Holds a 22 x 58 fuse link, swings it out of its contacts and serves as the handle. Datum: the pivot, y forward, z along the link, x from the middle.

- Link: caps 22.2 mm, axis at y −9.2, middle at z 2.7; slides in from +z.
- Pivot holes 4.25 mm, in walls 31.4 mm apart. Swing 55°.
- Shut, the link's top leans 25° forward in the case. Open, the handle must clear a panel cover whose upright face lies 9.5 mm in front of the pivot.
- Contact jaws grip both caps from the sides.
- Two fixed ribs, tips 36.8 mm from the pivot, at 251.2° and 201.8° from +y when shut, must hold it shut and open.
- The case's hood, of 37.9 mm inner radius round the pivot, must stay closed early in the swing.
- A 4 x 10 lamp and a 4 x 11 resistor go in from the left; the lamp must show in front.
- Two contact leaves, 0.25 mm thick, join them to the caps, which they touch at z −13.5 and 24.2; their tags press into the carrier at z 10.7 and 32.7. A lens with a 1.2 mm lid shuts the lamp's room from the left and snaps into the window.
- Knurled 3 mm pins, 3.1 over the crests, tie neighbours at y 19.2, z 30.5.
- Pull: 120 N, also at an end handle.
- 690 V; 150,000 a year.

One piece has to insulate, take a hard pull and flex at its catch. Moulded PA6-GF30 V0 does all three. The mould parts down the middle, with slides for the link's pocket and the lamp window.

The pocket is 22.5 mm, 0.3 mm over the cap, and widens towards its mouth by 0.5° a side. The sleeve's sides are cut away at both ends, so the jaws reach the caps. Stubs of 4.05 mm turn in the case.

The catch is an arm 1.2 mm thick and 8 mm wide. Its nose reaches 37.6 mm from the pivot, so it bends by up to 0.8 mm over each rib. A drum of 37.5 mm radius closes the hood with 0.4 mm of play.

The lamp's room opens to the left, which weakens the link between the handle and that stub. A bridge 3.7 mm thick crosses it, with 2 mm radii at its root, to carry the twist when an end handle is pulled. Pin holes of 2.97 mm grip the knurl.

CAD program (FreeCAD, mm):

```python
"""Carrier."""

import FreeCAD as App
import Part
from FreeCAD import Vector
from math import atan2, copysign, cos, degrees, radians, sin, tan


def turned(point, angle, origin=(0, 0)):
    """A point of a side profile, turned about the origin of its own frame and set down at origin."""
    c, s = cos(radians(angle)), sin(radians(angle))
    return origin[0] + c * point[0] - s * point[1], origin[1] + s * point[0] + c * point[1]


X = Vector(1, 0, 0)
PITCH = 35
SIDE = PITCH / 2
WALL, RIB = 2.6, 1.6
DRAFT = 0.5
INSIDE = SIDE - 1.8  # inner face of a side wall
RAIL_Z = 73.9
HOOD_FRONT = 71
HANDLE_FRONT = 75
NOSE_HEIGHT = 45
NOSE_LOW, NOSE_HIGH = RAIL_Z - NOSE_HEIGHT / 2, RAIL_Z + NOSE_HEIGHT / 2
HOOD_EDGE = 82.6
CAP_D, CAP_LENGTH = 22.2, 16
LINK_LENGTH = 58
PIVOT = (41.5, NOSE_LOW + 4.5)
LEAN = 25
HOOD_R = NOSE_HIGH - PIVOT[1]
DRUM_R = HOOD_R - WALL - 0.4  # the drum keeps the hood shut until both caps have left their jaws
STUB_D = 4.05
STUB_COLLAR = 6.5
STAY_Y = 1
CARRIER_SIDE, CARRIER_WALL = INSIDE - 0.25, 1.8
AXIS_Y, LINK_Z, BORE, SLEEVE_D = -9.2, 2.7, 22.5, 26.4
SEAT_Z, SLEEVE_BACK = LINK_Z - LINK_LENGTH / 2, AXIS_Y - SLEEVE_D / 2
FLOOR_Y, FLOOR_Z = -1, SEAT_Z - CARRIER_WALL
SHIELD_X, SHIELD_Y, SHIELD_TOP = 10.3, -16, 30.2  # the sleeve's back passes between the jaws and, open, bars the way to them
CHEEK = [(3, -11.5), (-11, -11.5), (-24, -25), (-24, 5), (-12, 18), (3, 18)]  # the sleeve's sides, between the clips
PLATE_Y, PLATE_STEP, PLATE_END = (1.5, 5.1), 2.7, -20
FACE, CHIN, LIP_TOP = 23, (6.4, 8.7), 93  # open, the chin clears a panel cover whose face is 9.5 in front of the pivot
DETENT_R, DETENT_ANGLE = 35.6, 254
DETENT_NOSE, DETENT_ARM, DETENT_WIDTH = 4, 1.2, 8
FRONT_WALL = FACE - CARRIER_WALL
LAMP_ROOM = [(4.1, 10.5), (FRONT_WALL, 10.5), (FRONT_WALL, 27.5), (16, 27.5), (16, 32), (10.5, 34.3), (4.1, 35.6)]
WEB_X, BED_X, DIVIDER_Y = 6, 2.1, 11.2
BRIDGE_Y, BRIDGE_Z, BRIDGE_ROOT = 6.1, (11.8, 20.6), 2  # between the leaves' slots; it ties the handle to the left cheek and stub
LEAF = 0.25
BARRIER_END = LINK_Z + LINK_LENGTH / 2 - CAP_LENGTH - 10  # the long leaf passes behind this wall 10 short of the upper cap
LEAF_SLOTS = [[(-2, -17.5), (3.5, -17.5), (3.6, 0.5), (5, 11.6), (3.8, 11.6), (3.3, BARRIER_END), (2.2, BARRIER_END), (2.2, -4), (-2, -7)],
              [(1, 20.7), (5, 20.7), (5, 33.6), (1, 33.6)]]
TAG_Y = (6.5, 10.5)
LAMP_D = 4
LAMP_AT = (14.1, 19)
LENS_WALL = 1.2
WINDOW = 7
PIN_D = 3
PIN_HOLE = 2.97
PIN_LENGTH = 16
PIN_PLAY = 0.3
PIN_FLOOR = SIDE - PIN_LENGTH / 2 - PIN_PLAY
TIE = (19.2, 30.5)
LEAF_Y = AXIS_Y + (CAP_D + LEAF) / 2 - 0.05
LONG_LEAF, SHORT_LEAF = [[(TAG_Y[1] + 1, root[1]), root, (LEAF_Y, touch), (LEAF_Y + 1, touch - 2.5)]
                         for root, touch in (((4.35, 10.7), -13.5), ((3.6, 32.7), 24.2))]


def outline(*points):
    """A side profile: its corners, anticlockwise seen from +x, each with the centre of the side
    that starts there, or None where that side is straight."""
    corners = [Vector(0, *point) for point in points]
    if sum(a.cross(b).x for a, b in zip(corners, corners[1:] + corners[:1])) < 0:
        corners.reverse()
    return [(corner, None) for corner in corners]


def patch(ys, zs):
    return outline((ys[0], zs[0]), (ys[1], zs[0]), (ys[1], zs[1]), (ys[0], zs[1]))


def rib(start, end, width=RIB):
    start, end = Vector(0, *start), Vector(0, *end)
    across = X.cross(end - start).normalize() * (width / 2)
    return [(start - across, None), (end - across, end), (end + across, None), (start + across, start)]


def arch(across, front):
    """The section of the carrier's sleeve: a half round about the link's axis, with straight sides up to front."""
    r = across / 2
    profile = outline((r, AXIS_Y), (r, front), (-r, front), (-r, AXIS_Y))
    profile[-1] = (profile[-1][0], Vector(0, 0, AXIS_Y))
    return profile


def normals(profile, i):
    """The inward normals, at corner i, of the sides before and after it."""
    corner, found = profile[i][0], []
    for (start, centre), (end, _) in ((profile[i - 1], profile[i]), (profile[i], profile[(i + 1) % len(profile)])):
        inward = X.cross(end - start) if centre is None else centre - corner
        found.append(inward.normalize())
    return found


def inset(profile, i, distance):
    """Corner i, after both its sides have moved inwards."""
    m, n = normals(profile, i)
    return profile[i][0] + (m + n) * (distance / (1 + m.dot(n)))


def rim(corners, centres, x):
    """The face that closes a prism at x."""
    edges = []
    for a, b, centre in zip(corners, corners[1:] + corners[:1], centres):
        if centre is None:
            edges.append(Part.makeLine(a, b))
        else:
            middle = centre + X * x
            top = middle + (b - a).cross(X).normalize() * (a - middle).Length
            edges.append(Part.Arc(a, top, b).toShape())
    return Part.Face(Part.Wire(edges))


def drafted(profile, start, *ends, angle=DRAFT):
    """A side profile drawn along x from start to each end, narrowing as it goes."""
    prisms, count = [], len(profile)
    centres = [centre for _, centre in profile]
    for end in ends:
        slope = abs(end - start) * tan(radians(angle))
        near = [corner + X * start for corner, _ in profile]
        far = [inset(profile, i, slope) + X * end for i in range(count)]
        faces = [rim(near, centres, start), rim(far, centres, end)]
        for i, (corner, centre) in enumerate(profile):
            j = (i + 1) % count
            if centre is None:
                faces.append(Part.Face(Part.makePolygon([near[i], near[j], far[j], far[i], near[i]])))
            else:
                a, b = corner - centre, profile[j][0] - centre
                sweep = degrees(atan2(a.cross(b).x, a.dot(b))) % 360
                faces.append(Part.makeLine(near[i], far[i]).revolve(centre, X, sweep))
        prisms.append(Part.makeSolid(Part.makeShell(faces)))
    return prisms


def hollow(profile, start, *ends):
    """The same, widening: the room that a core leaves."""
    return drafted(profile, start, *ends, angle=-DRAFT)


def cones(at, d, start, *ends, angle=DRAFT, seam=0):
    """A disc drawn in the same way; the seam, in degrees from y, goes where another body covers it."""
    posts = []
    for end in ends:
        length, side = abs(end - start), copysign(1, end - start)
        base = Vector(start, *at)
        post = Part.makeCone(d / 2, d / 2 - length * tan(radians(angle)), length, base, X * side)
        posts.append(post.rotated(base, X, seam - 90 * side))
    return posts


def upright(profile, start, end, angle):
    """A profile of x and y, drawn along z."""
    return drafted(profile, start, end, angle=angle)[0].rotated(Vector(0, 0, 0), Vector(1, 1, 1), 240)


def pin_hole(at, side):
    return Part.makeCylinder(PIN_HOLE / 2, PIN_LENGTH, Vector(side * PIN_FLOOR, *at), X * side)


def link_bore(length=85):
    """The link's pocket in the carrier: round at the back, flat on the handle's plate."""
    return upright(arch(BORE, AXIS_Y + BORE / 2), SEAT_Z, SEAT_Z + length, -DRAFT)


def lamp_room():
    """The room for lamp and resistor, with their bed, the slots for the leaves and the sockets for their tags."""
    room = hollow(outline(*LAMP_ROOM), WEB_X, -SIDE)[0]
    for z, above in ((LONG_LEAF[0][1], 4.5), (SHORT_LEAF[0][1], 3.2)):
        room = room.cut(drafted(patch((PLATE_Y[0], TAG_Y[1] + RIB), (z - RIB, z + above)), WEB_X, BED_X)[0])
        room = room.fuse(hollow(patch((TAG_Y[0] + 0.5, TAG_Y[1] - 0.5), (z - LEAF / 2, z + 1)), WEB_X, BED_X)[0])
        room = room.fuse(Part.makeBox(WEB_X - BED_X, TAG_Y[1] - TAG_Y[0], LEAF, Vector(BED_X, TAG_Y[0], z - LEAF / 2)))
    room = room.cut(drafted(rib((PLATE_Y[0], LAMP_AT[1]), (LAMP_AT[0] + LAMP_D / 2, LAMP_AT[1])), WEB_X, BED_X)[0])
    room = room.cut(drafted(patch((PLATE_Y[0], BRIDGE_Y), BRIDGE_Z), WEB_X, -SIDE)[0])
    room = room.removeSplitter()
    room = room.makeFillet(BRIDGE_ROOT, [e for e in room.Edges
                                         if abs(e.CenterOfMass.x - BED_X) + abs(e.CenterOfMass.y - BRIDGE_Y) < 0.1])
    divider = rib(*[(DIVIDER_Y, LAMP_AT[1] + end * LAMP_D) for end in (1, -1)])
    room = room.cut(drafted(divider, WEB_X, LENS_WALL - CARRIER_SIDE)[0])
    for slot in LEAF_SLOTS:
        room = room.fuse(hollow(outline(*slot), BED_X - 0.1, -SIDE)[0])
    return room.removeSplitter()


def lamp_window(length=CARRIER_WALL + 1):
    return Part.makeBox(WINDOW, length, WINDOW, Vector(-WINDOW / 2, FRONT_WALL, LAMP_AT[1] - WINDOW / 2))


def handle():
    """Plate, chin, face, finger lip and drum; the lip stands upright before the hood's end."""
    back, front = HOOD_FRONT - PIVOT[0], HANDLE_FRONT - PIVOT[0]
    lip = [turned(point, LEAN) for point in ((front, LIP_TOP - PIVOT[1]), (back + 1, LIP_TOP - PIVOT[1]),
                                             (back, HOOD_EDGE + 3 - PIVOT[1]), (back, 20))]  # its root lies in the drum
    brow = (FACE, (front - FACE * cos(radians(LEAN))) / sin(radians(LEAN)))
    sharp = outline((PLATE_Y[0], lip[-1][1]), (PLATE_Y[0], BARRIER_END), (PLATE_STEP, BARRIER_END), (PLATE_STEP, CHEEK[0][1]),
                    (PLATE_Y[1], CHEEK[0][1]), (PLATE_Y[1], 1), CHIN, (FACE, CHIN[1]), brow, *lip)
    profile = []
    for i, (corner, _) in enumerate(sharp):
        if corner.y > FRONT_WALL or corner.z > HOOD_R:  # rounded with radius 1
            m, n = normals(sharp, i)
            centre = inset(sharp, i, 1)
            profile += [(centre - m, centre), (centre - n, None)]
        else:
            profile.append((corner, None))
    ends = (CARRIER_SIDE, -CARRIER_SIDE)
    blocks = drafted(patch((PLATE_Y[0], 19), (20, HOOD_R)), 0, *ends)
    drums = cones((0, 0), 2 * DRUM_R, 0, *ends)
    return drafted(profile, 0, *ends) + [block.common(drum) for block, drum in zip(blocks, drums)]


nose = turned((DETENT_R, 0), DETENT_ANGLE)
arm = rib((SLEEVE_BACK + RIB, FLOOR_Z + DETENT_ARM / 2), nose, DETENT_ARM)
shield = outline((SLEEVE_BACK - 1, FLOOR_Z), (FLOOR_Y, FLOOR_Z), (FLOOR_Y, SEAT_Z + 0.1), (SHIELD_Y, SEAT_Z + 0.1),
                 (SHIELD_Y, SHIELD_TOP), (SLEEVE_BACK - 1, SHIELD_TOP))
apron = patch(PLATE_Y, (PLATE_END, CHEEK[0][1] + 1))  # between an empty pocket and the lower jaws
stay = rib((STAY_Y, 0), (STAY_Y, BRIDGE_Z[0]), CARRIER_WALL)  # from a stub's collar up to the bridge

# sleeve, with windows for both clips
carrier = upright(arch(SLEEVE_D, PLATE_Y[1]), FLOOR_Z - 1, FLOOR_Z + LINK_LENGTH + 4, 0)
kept = drafted(outline(*CHEEK), 0, SIDE, -SIDE) + drafted(shield, 0, SHIELD_X, -SHIELD_X)
carrier = carrier.common(kept[0].multiFuse(kept[1:]).removeSplitter())

bodies = handle() + drafted(apron, 0, SHIELD_X, -SHIELD_X)
holes = []
for side in (1, -1):
    bodies += cones((0, 0), STUB_D, side * BORE / 2, side * (SIDE - 0.2))
    bodies += cones((-RIB, 0), STUB_COLLAR, side * BORE / 2, side * CARRIER_SIDE)
    bodies += drafted(stay, side * BORE / 2, side * CARRIER_SIDE)
    bodies += drafted(arm, 0, side * DETENT_WIDTH / 2)
    bodies += cones(nose, DETENT_NOSE, 0, side * DETENT_WIDTH / 2, seam=150)
    holes += [pin_hole(TIE, side), *cones(TIE, PIN_D - 0.6, 0, side * SIDE, angle=-DRAFT)]
carrier = carrier.multiFuse(bodies).removeSplitter()

holes += hollow(outline(*LAMP_ROOM), WEB_X + CARRIER_WALL, SIDE)
for tool in (*holes, link_bore(), lamp_room(), lamp_window()):
    carrier = carrier.cut(tool)

result = carrier.removeSplitter()
Part.show(result)
```
